Four of these tie the bed of a tablet press to its head, one in each corner, so 160 are needed a year. Measured up from the bed's top face, each screws into an M30 thread 52 mm deep, passes a 56 mm hole in a steel deck at 446 mm, carries the head's underside at 1,002 mm, locates it in a 32 mm bore, and takes an M30 nut and washer, together 30 mm high, on a seat at 1,080 mm. The main rolls push bed and head apart with up to 150 kN, 48 times a second; the nearest column takes 0.41 of that, 61 kN.

Stiffness sets the body, strength the ends. At 55 mm diameter, 61 kN stretches the column by 61,000 × 1,002 / (2,376 × 210,000) = 0.12 mm. A plain 30 mm rod would give 0.41 mm, which the tablets would show as thickness.

The weakest section is the 25 mm neck beside each thread: 61,000 / 491 = 124 MPa before preload. C45 yields at about 300 MPa, so no alloy steel is needed. The joints are tightened hard against the shoulders, so that the threads feel only part of each pulse.

The two shoulders, 1,002 mm apart, set the height of the head. Turning between centres keeps both square to the axis. Above the upper one a 31.95 mm pilot centres the head with 0.05 mm of play. Two flats, 50 mm across, begin 60 mm above the bed; a spanner there tightens the column into its thread. The surface is blackened.

The model, in build123d:

```python
"""Column."""

from functools import cache
from build123d import *

def pair(x, y):
    return [(-x, y), (x, y)]


HERE = Location()
BED_TOP = 620
HEAD_Z = 1622
COLUMN_D = 55
COLUMN_PILOT = 32
COLUMN_STUD = 45
COLUMN_FLATS = (50, 60, 100)
HEAD_SEAT_Z = 1700
RUN = 0.05
ADD = Mode.ADD
CUT = Mode.SUBTRACT
CENTRE = [(0, 0)]


def pull(sketch, start, end, axis="Z", mode=ADD, place=HERE):
    """Extrudes a sketch from start to end along an axis."""
    plane = {"X": Plane.YZ.offset(min(start, end)), "Y": Plane.XZ.offset(-max(start, end)), "Z": Plane.XY.offset(min(start, end))}[axis]
    seat = place * plane.location
    extrude(sketch.moved(seat).faces(), amount=abs(end - start), dir=Plane(seat).z_dir, mode=mode)


def pads(width, length, start, end, at=CENTRE, r=0, axis="Z", mode=ADD, place=HERE):
    with BuildSketch(mode=Mode.PRIVATE) as outline:
        with Locations(*at):
            RectangleRounded(width, length, r) if r else Rectangle(width, length)
    pull(outline.sketch, start, end, axis, mode, place)


def pockets(width, length, start, end, at=CENTRE, r=0, axis="Z", place=HERE):
    pads(width, length, start, end, at, r, axis, CUT, place)


def shape(points):
    """A closed outline; a third number rounds that corner."""
    flat = [p[:2] for p in points]
    clockwise = sum(a[0] * b[1] - a[1] * b[0] for a, b in zip(flat, flat[1:] + flat[:1])) < 0
    with BuildSketch(mode=Mode.PRIVATE) as outline:
        Polygon(*(flat[::-1] if clockwise else flat), align=None)
        for x, y, r in (p for p in points if len(p) == 3):
            fillet(outline.vertices().sort_by_distance((x, y, 0))[0], r)
    return outline.sketch


def turned(profile, mode=ADD, place=HERE, span=(0, 360)):
    """Revolves an outline of (radius, z) about z."""
    seat = place * Rot(0, 0, span[0]) * Plane.XZ.location
    revolve(shape(profile).moved(seat).faces(), Axis(place.position, Plane(place).z_dir), span[1] - span[0], mode=mode)


def shaft(start, steps, mode=ADD, place=HERE, lead=1):
    """A stepped round from (diameter, z of its end) steps, with a lead-in at both ends; a third number chamfers that step's own edges."""
    metal = 1 if mode == ADD else -1
    radii, profile, z = [step[0] / 2 for step in steps], [], start
    for k, (d, end, *edge) in enumerate(steps):
        low, high = (min(sum(edge), max(metal * (d / 2 - radii[n]), 0)) if 0 <= n < len(steps) else lead for n in (k - 1, k + 1))
        profile += [(d / 2 - metal * low, z), (d / 2, z + low), (d / 2, end - high), (d / 2 - metal * high, end)]
        z = end
    turned([(0, start), *dict.fromkeys((round(r, 6), round(h, 6)) for r, h in profile), (0, z)], mode, place)


@cache
def make_column():
    top, seat = HEAD_Z - BED_TOP, HEAD_SEAT_Z - BED_TOP
    across, *along = COLUMN_FLATS
    with BuildPart() as column:
        shaft(-COLUMN_STUD, [(30, -7, 2), (25, 0), (COLUMN_D, top, 1), (COLUMN_PILOT - RUN, seat - 8, 0.9), (25, seat - 1), (30, seat + 36, 2)], lead=2.5)
        pockets(10, 60, *along, pair(across / 2 + 5, 0))  # spanner flats
    return column.part


result = make_column()
```
